When the drone's parachute opens, each of two bridle legs pulls with 250 N. This part takes one leg's pull to the wing spar, because the foam body can't. It stands flat against the side wall of the equipment bay.

Measured aft from the nose (y) and up from the belly (z), in mm:
- the spar, a 10 mm carbon tube, passes square through it at y 246, z 40;
- the bridle runs through a thimble with an 8 mm body and a 12 mm flange, at y 210, z 15;
- a 3 mm bulkhead meets it at y 217 to 220 with a tab 7 high, centred at z 31.5.

The pull is straight down, or aft and 20° below level. The bay's floor is at z 6, with a well through it to the belly from y 196 to 228. Up to z 20 the well also cuts 3 mm into the side wall, so that the bridle can pass behind the plate; there is no wall to glue to there. The bay ends at y 272. We need 300 a year.

A flat plate can join all three points, so I laser-cut it from 3 mm plywood. It is light, glues well to foam and takes a pin load that foam can't.

The foot reaches down to z 3 inside the well, between y 200 and 222. That leaves 7.9 mm of wood under the thimble's hole. A downward pull shears two planes there: 250 / (2 x 7.9 x 3) = 5.3 MPa. The thimble bears on the wood at 250 / (8 x 3) = 10.4 MPa. Above the spar 9.9 mm remains, which gives 4.2 MPa in the same way.

Behind the foot the edge steps up to z 6 and rests on the floor. The holes are 10.2 and 8.2 mm and the bulkhead's slot is 3.2 x 7.2 mm, so everything slides together for gluing. A 14 mm hole between foot and spar saves weight and leaves 9.5 mm to the spar's hole. The 36 mm offset from the spar also turns the plate about it with 9 N m, which the glue must hold. The well leaves it about 1770 mm² of wall, on average 21 mm from the spar: 9000 / (1770 x 21) = 0.24 MPa. Light foam shears at roughly 0.2 to 0.4 MPa, so the plate as drawn has no margin here. It must grow: corners filled out to y 200, z 50 and to y 262, z 6, and no 14 mm hole, give about 2400 mm² at 24 mm, or 0.16 MPa. Even then, a plate glued to the body's foam must stand a 250 N pull before one flies.

CAD program (CadQuery, mm):

```python
"""Spar doubler, drawn lying flat: x is aft from the nose, y is up from the belly, and the thickness is along z. Threaded on the centre spar and glued to the bay's wall; its foot carries the bridle's eye, and the bulkhead is tabbed into it."""

import cadquery as cq

PLY = 3
SPAR_D = 10
SPAR_Y = 246
SPAR_Z = 40
DOUBLER_PLAN = [(200, 3), (222, 3), (224, 6), (240, 6), (262, 28), (262, 55), (230, 55), (200, 30)]  # from the bridle's eye to the centre spar
DOUBLER_HOLE = (234, 22)  # for lightness
BULKHEAD_Y = 217
BULKHEAD_ARM = (26, 37)
BULKHEAD_TAB = 7
EYE_AT = (210, 15)
EYE_D = 8
TAB_PLAY = 0.2

outline = cq.Workplane("XY").polyline(DOUBLER_PLAN).close().extrude(PLY).edges("|Z").fillet(2)

openings = (
    cq.Workplane("XY")
    .moveTo(SPAR_Y, SPAR_Z)
    .circle(SPAR_D / 2 + 0.1)
    .moveTo(*DOUBLER_HOLE)
    .circle(7)
    .moveTo(*EYE_AT)
    .circle(EYE_D / 2 + 0.1)
    .moveTo(BULKHEAD_Y + PLY / 2, sum(BULKHEAD_ARM) / 2)
    .rect(PLY + TAB_PLAY, BULKHEAD_TAB + TAB_PLAY)
    .extrude(PLY)
)

result = outline.cut(openings)
```
